This is the bottom of a toy money box: it keeps in coins of 17.9 mm and more, and joins the body above to the legs below under a 20 N push. Taking x sideways and y rearward from its centre, 3 mm panels stand on it with 9 × 3 mm tabs at (±16, ±33.5), and 3 mm side walls at x = ±33 to ±36, 76 mm long, take a screw from below at (±34.5, -12); under it come leg tabs, 7 mm fore and aft, at (±31, -3), each leg, 3 mm thick and reaching from y = -8 to 22, taking a screw from above at (±31, 4), and a brace tab, 9 mm fore and aft, at (0, 12). A motor can, 15 mm in x and 20 mm in y, hangs through at (21.5, 19), and the floor goes on from below when the can's leads, up to 1.6 mm thick, are already soldered and run out to the rear; 20,000 a year, used indoors.

Everything here is a position in one plane, so a single laser-cut sheet of 3 mm plywood does the whole job. At 77 × 78 mm it stands 2.5 mm past the side walls' outer faces and 1 mm past their ends.

Slots are 0.2 mm larger than the tabs each way, because the screws do the holding. Four 2.4 mm holes pass 2.3 mm screws: two go up into the walls and two down into the legs.

The motor's opening is 17 × 21 mm. It leaves 0.5 mm at the can's front, rear and inner side, and 1.5 mm at the outer side. A 17.9 mm coin 1.35 mm thick could drop on edge through that outer gap, 21 mm long, but the leg's top edge lies under it up to y = 22. That leaves 0.5 mm open between can and leg, and only 7.5 mm of the gap's length behind the leg.

Leads soldered at both ends can't be threaded through a hole. A 2 mm slit therefore runs from the opening to the rear edge, and the leads slip along it as the floor is pushed up.

The model, in CadQuery:

```python
"""Floor."""

import cadquery as cq

PLY = 3
SLOT_PLAY = 0.2                 # of a tab in its slot; screws through the side walls hold the panels
TAB = 9
CLEAR = 2.4
GAP = 0.5                       # between pieces that pass each other
INNER_X = 33
WALL_X = INNER_X + PLY / 2
PANEL_Y = 33.5                  # middle of the front and back panels
DECK_W, DECK_D, DECK_R = 77, 78, 1
DECK_TAB_X = 16
FLOOR_SCREW_Y = -12
WIRE_WAY, WIRE_WAY_X = 2, 26    # the motor's leads slip through it into the floor's opening, ready soldered
LEG_X = 31
LEG_TAB_Y = 12
HIP_TAB, HIP_TAB_Y, HIP_SCREW_Y = 7, -3, 4
CAM_AT = (19, 42)
CASE_T = 19
CAN_D = 20
CAN_T = 15
BRACKET_WEB = 2
MOTOR_X = INNER_X - BRACKET_WEB

# the motor's can passes here
can_opening = (
    cq.Workplane("XY", origin=(MOTOR_X - CASE_T / 2 + GAP, CAM_AT[0], 0))
    .box(CAN_T + 4 * GAP, CAN_D + 2 * GAP, PLY, centered=(True, True, False))
    .edges("|Z").fillet(DECK_R)
)

result = (
    cq.Workplane("XY")
    .box(DECK_W, DECK_D, PLY, centered=(True, True, False))
    .edges("|Z").fillet(DECK_R)
    .pushPoints([(x, y) for x in (-DECK_TAB_X, DECK_TAB_X) for y in (-PANEL_Y, PANEL_Y)])
    .rect(TAB + SLOT_PLAY, PLY + SLOT_PLAY).cutBlind(PLY)
    .pushPoints([(x, HIP_TAB_Y) for x in (-LEG_X, LEG_X)])
    .rect(PLY + SLOT_PLAY, HIP_TAB + SLOT_PLAY).cutBlind(PLY)
    .pushPoints([(0, LEG_TAB_Y)])
    .rect(PLY + SLOT_PLAY, TAB + SLOT_PLAY).cutBlind(PLY)
    .cut(can_opening)
    .pushPoints([(WIRE_WAY_X, CAM_AT[0] + DECK_D / 2)])
    .rect(WIRE_WAY, DECK_D).cutBlind(PLY)
    .pushPoints([(s * x, y) for s in (-1, 1) for x, y in ((WALL_X, FLOOR_SCREW_Y), (LEG_X, HIP_SCREW_Y))])
    .circle(CLEAR / 2).cutBlind(PLY)
)
```
